Upper half of the swivelling wheel carrier under a robot vacuum. It turns endlessly about an upright axis, the datum; heights are from the floor, in mm.

- Above: a fixed sleeve with an 8.8 bore that narrows to 8.5 at its top, from z = 25 to 37.3, and has a 0.3 chamfer at its mouth. The carrier turns in it and bears on its end.
- A drive spindle, 5.3 across and tapering to 5.0, comes down the middle.
- It carries a crown gear, 17.6 across. The gear's hub, 8.4 wide, ends at z = 23.2 and keeps the carrier from dropping.
- A 3 mm axle lies along x at z = 14. Its bevel pinion, 12.4 across, meshes with the crown gear; the pinion's thrust face, 5.6 wide, is at x = -9.4. The wheels' hubs start at x = ±12.6, and their treads are centred at x = ±17.1.
- The lower half meets it at z = 14, with screw holes at y = ±13.6, each in a recess 4.6 wide and 1 deep.
- Load: 45 N upward, at worst all on one wheel.
- Dust and hair. 200,000 a year.

Splitting the case at the axle lets the wheeled axle drop in whole, so each half needs only half a bearing. It is moulded in ABS with 1.6 mm walls.

A hollow journal rises from the top, 8.6 mm across at its foot and 12 mm long, and the spindle runs inside it. It tapers to 8.3 mm as the sleeve's bore narrows, so the play stays 0.2 mm. All 45 N on one wheel bends its foot with 45 x 17.1 = 770 N·mm. Over a section of 54 mm³ that is 14 MPa. A sharp corner at the foot can raise that nearly threefold, to the 40 MPa or so where ABS yields, so the corner has a 0.3 mm radius, which the chamfer at the sleeve's mouth clears. That still leaves a factor of about 2.5, or 36 MPa. The true peak is lower, as the sleeve's end bears about 5 mm out on the loaded side and shortens the 17.1 mm lever.

The case is a 36 mm round with two flats 22.4 mm apart. That leaves about 0.7 mm beside the crown gear and 0.2 mm beside the pinion, whose thrust the wall takes, and keeps the wheels close in, where the carrier swings easily. The ceiling is at z = 23.4, so the gear's hub catches it after 0.2 mm.

Bosses lengthen the greased axle bearings to 2.8 mm and end 0.2 mm from the wheels. Two lugs take the screws, and a 1 mm spigot on each drops into the lower half's recess to line up the bearings.

CAD program (build123d, mm):

```python
"""Turret."""

import math
from build123d import *

DRAFT, FINE_DRAFT, ROOT_R = 1, 0.6, 0.5
PILOT_D = 2.1
BOSS_D = 5.5
PLAY = 0.2
TURRET_D = 36
TURRET_W = 22.4
TURRET_TOP = 25
TURRET_WALL = 1.6
JOURNAL_D = 8.6
JOURNAL_TOP = 37
JOURNAL_ROOT_R = 0.3  # clears the chamfer at the sleeve's mouth
TURRET_SCREWS = [(0, -13.6), (0, 13.6)]
WHEEL_D = 28
WHEEL_X = 12.6
AXLE_D = 3
AXLE_BOSS_D = 6.4
AXLE_Z = WHEEL_D / 2
SPINDLE_D = 5.3
CUT, KEEP = Mode.SUBTRACT, Mode.INTERSECT


def lean(height, angle=DRAFT):
    return height * math.tan(math.radians(angle))


def places(spots):
    """Locations for (x, y) or (x, y, angle); the origin if there are none."""
    return [Location((s[0], s[1], 0), s[2] if len(s) > 2 else 0) for s in spots or [(0, 0)]]


def discs(d, *spots, bore=0):
    with BuildSketch() as s:
        with Locations(*places(spots)):
            Circle(d / 2)
            if bore:
                Circle(bore / 2, mode=CUT)
    return s.sketch


def bars(w, l, *spots, r=0):
    with BuildSketch() as s:
        with Locations(*places(spots)):
            RectangleRounded(w, l, r) if r else Rectangle(w, l)
    return s.sketch


def flats(d, across):
    """A round with two flats that look along x."""
    with BuildSketch() as s:
        Circle(d / 2)
        Rectangle(across, 2 * d, mode=KEEP)
    return s.sketch


def ears(d, spots, reach=3.9):
    """Round-ended lugs, each reaching from its screw to the wall."""
    with BuildSketch() as s:
        with Locations(*places(spots)):
            Circle(d / 2)
            Rectangle(reach, d, align=(Align.MIN, Align.CENTER))
    return s.sketch


def outline(points):
    """A polygon through (x, y) or (x, y, corner radius)."""
    with BuildSketch() as s:
        Polygon(*[p[:2] for p in points], align=None)
        for p in points:
            if len(p) > 2:
                fillet(s.vertices().sort_by_distance((p[0], p[1], 0))[0], p[2])
    return s.sketch


def inset(sketch, by):
    with BuildSketch() as s:
        add(sketch)
        if by:
            offset(amount=-by)
    return s.sketch


def pad(sketch, start, end, draft=0, mode=Mode.ADD, plane=Plane.XY):
    """Extrudes a sketch from one height to another; with draft it narrows toward the end."""
    prism = extrude(sketch, amount=abs(end - start), dir=(0, 0, 1), taper=draft, mode=Mode.PRIVATE)
    add(plane.offset(start) * (prism if end > start else prism.mirror(Plane.XY)), mode=mode)


def turn(points, *spots, mode=Mode.ADD):
    """Revolves an (r, z) outline about an upright axis at each spot."""
    section = Plane.XZ * outline(points)
    for spot in spots or [(0, 0)]:
        revolve(Pos(spot[0], spot[1]) * section, Axis((spot[0], spot[1], 0), (0, 0, 1)), mode=mode)


def bore(d, mouth, end, *spots, lead=0.3, draft=0):
    """A cored hole with a lead-in at its mouth."""
    way = math.copysign(lead, end - mouth)
    turn([(0, mouth), (d / 2 + lead, mouth), (d / 2, mouth + way), (d / 2 - lean(abs(end - mouth), draft), end), (0, end)], *spots, mode=CUT)


def pilot(mouth, end, *spots, lead=0.3):
    """The cored hole that a tapping screw cuts its thread in."""
    bore(PILOT_D, mouth, end, *spots, lead=lead, draft=FINE_DRAFT)


def round_roots(*heights):
    """Rounds the inside corners where walls, ribs and bosses stand on a floor."""
    for z in heights:
        fillet([e for e in edges().filter_by(Plane.XY).filter_by_position(Axis.Z, z - 0.01, z + 0.01) if e.is_interior], ROOT_R)


def axle_bearings(mode):
    pad(discs(AXLE_D + PLAY, (0, AXLE_Z)), -WHEEL_X - 1, WHEEL_X + 1, mode=mode, plane=Plane.YZ)


def turret_half(outside):
    """One half of the turret's case, from the axle to its outer face."""
    plan = flats(TURRET_D, TURRET_W)
    pad(plan, AXLE_Z, outside, DRAFT)
    # Bosses lengthen the bearings to the wheels' hubs
    with BuildSketch() as boss:
        add(discs(AXLE_BOSS_D, (0, AXLE_Z)))
        add(bars(AXLE_BOSS_D, abs(outside - AXLE_Z), (0, (AXLE_Z + outside) / 2)), mode=KEEP)
    pad(boss.sketch, PLAY - WHEEL_X, WHEEL_X - PLAY, plane=Plane.YZ)
    pad(inset(plan, TURRET_WALL), AXLE_Z, outside - math.copysign(TURRET_WALL, outside - AXLE_Z), DRAFT, CUT)
    axle_bearings(CUT)


TURRET_LUGS = [(x, y, math.copysign(90, y)) for x, y in TURRET_SCREWS]

ceiling, neck = TURRET_TOP - TURRET_WALL, JOURNAL_D / 2 - lean(JOURNAL_TOP - TURRET_TOP, FINE_DRAFT)
with BuildPart() as p:
    turret_half(TURRET_TOP)
    # The journal's outline starts inside the ceiling, so that its foot can be rounded
    turn([(0, TURRET_TOP - 1), (JOURNAL_D / 2 + 1, TURRET_TOP - 1), (JOURNAL_D / 2 + 1, TURRET_TOP), (JOURNAL_D / 2, TURRET_TOP, JOURNAL_ROOT_R),
          (neck, JOURNAL_TOP - 0.4), (neck - 0.4, JOURNAL_TOP), (0, JOURNAL_TOP)])
    pad(discs(SPINDLE_D + PLAY), JOURNAL_TOP, ceiling, FINE_DRAFT, CUT)
    pad(ears(BOSS_D + 0.2, TURRET_LUGS, 3.4), ceiling, AXLE_Z, FINE_DRAFT)
    round_roots(ceiling)
    pad(discs(4.4, *TURRET_SCREWS), AXLE_Z, AXLE_Z - 1)
    pilot(AXLE_Z - 1, ceiling, *TURRET_SCREWS, lead=0.2)

result = p.part
```
